Design the axle of a trolley wheel that runs on an overhead pipe. Measure along the axis from the wheel's mid-plane toward the drive side.

The wheel is 50 mm wide, centred on 0, with a 20 mm bore. Two 20 × 47 × 14 ball bearings with a spacer between them fill 30 to 130 mm. A 3 mm ring follows, then a chain sprocket from 133 to 163 mm, also with a 20 mm bore. Wheel and sprocket take 6 × 6 × 22 keys at their middles. Everything must be held endwise and come apart for service.

The wheel carries 900 N, or 1.4 kN for a moment at the track's end stops, and 10 Nm at 120 rpm. The air is warm and wet, with fertiliser in it. Yearly need: 240.

Wheel, bearings and sprocket share a 20 mm bore, so one shoulder can locate both stacks. I put a 26 mm collar between wheel and bearings, 5 mm wide, and keep the rest near 20 mm. The bearing side is 19.98 mm and the wheel seat 19.95 mm, so everything slides on by hand.

Each end stops 1 mm inside its hub's face and is tapped M8. An end screw and washer then clamp the stack against the collar, not against the axle's own end. The keyways are 3.5 mm deep.

Bending peaks at the near bearing's middle, 37 mm from the load: 1,400 × 37 = 52 Nm, or 66 MPa on 20 mm. Strength is therefore no problem, and I choose 303 stainless because it turns and taps easily and needs no plating. The axle is turned from bar, then the keyways are milled and the part is passivated.

CAD program (CadQuery, mm):

```python
"""Axle. Its axis is z, with 0 at the wheel's mid-plane; the drive side lies toward -z, so the brief's distances are negative here."""

import cadquery as cq

RIGHT = (1, 0, 0)
UP = (0, 0, 1)
PITCH = {3: 0.5, 4: 0.7, 5: 0.8, 6: 1, 8: 1.25, 10: 1.5, 12: 1.75}  # ISO metric coarse
WHEEL_W = 50
SPROCKET_L = 30
AXLE_D = 20
HOUSING_L = 100
HOUSING_X = -30
COLLAR_D = 26
RING_SEAT_D = 19.98
WHEEL_SEAT_D = 19.95
RING_L = 3
SPROCKET_X = HOUSING_X - HOUSING_L - RING_L
AXLE_ENDS = (SPROCKET_X - SPROCKET_L + 1, WHEEL_W / 2 - 1)
KEY_W = 6
KEY_L = 22
KEYWAY_DEPTH = 3.5
AXLE_KEYS = (0, SPROCKET_X - SPROCKET_L / 2)
HOLE_D, HOLE_DEPTH, HOLE_THREAD = 8, 22, 16  # thread: the tapped length


def turned(profile):
    """Revolves corners (diameter, z) about Z."""
    return cq.Workplane("XZ").polyline([(d / 2, z) for d, z in profile]).close().revolve(360, (0, 0), (0, 1))


a, b = AXLE_ENDS
axle = turned([(0, a), (RING_SEAT_D - 2, a), (RING_SEAT_D, a + 1), (RING_SEAT_D, HOUSING_X), (COLLAR_D, HOUSING_X), (COLLAR_D, -WHEEL_W / 2),
               (WHEEL_SEAT_D, -WHEEL_W / 2), (WHEEL_SEAT_D, b - 1), (WHEEL_SEAT_D - 2, b), (0, b)])

key_slots = (
    cq.Workplane(cq.Plane((AXLE_D / 2 - KEYWAY_DEPTH, 0, 0), UP, RIGHT))
    .pushPoints([(z, 0) for z in AXLE_KEYS])
    .slot2D(KEY_L, KEY_W)
    .extrude(KEY_W)
)
axle = axle.cut(key_slots)

for end in ("<Z", ">Z"):
    axle = (
        axle.faces(end)
        .workplane(origin=(0, 0, 0))
        .cboreHole(HOLE_D - PITCH[HOLE_D], HOLE_D, HOLE_THREAD, HOLE_DEPTH)
    )

result = axle
```
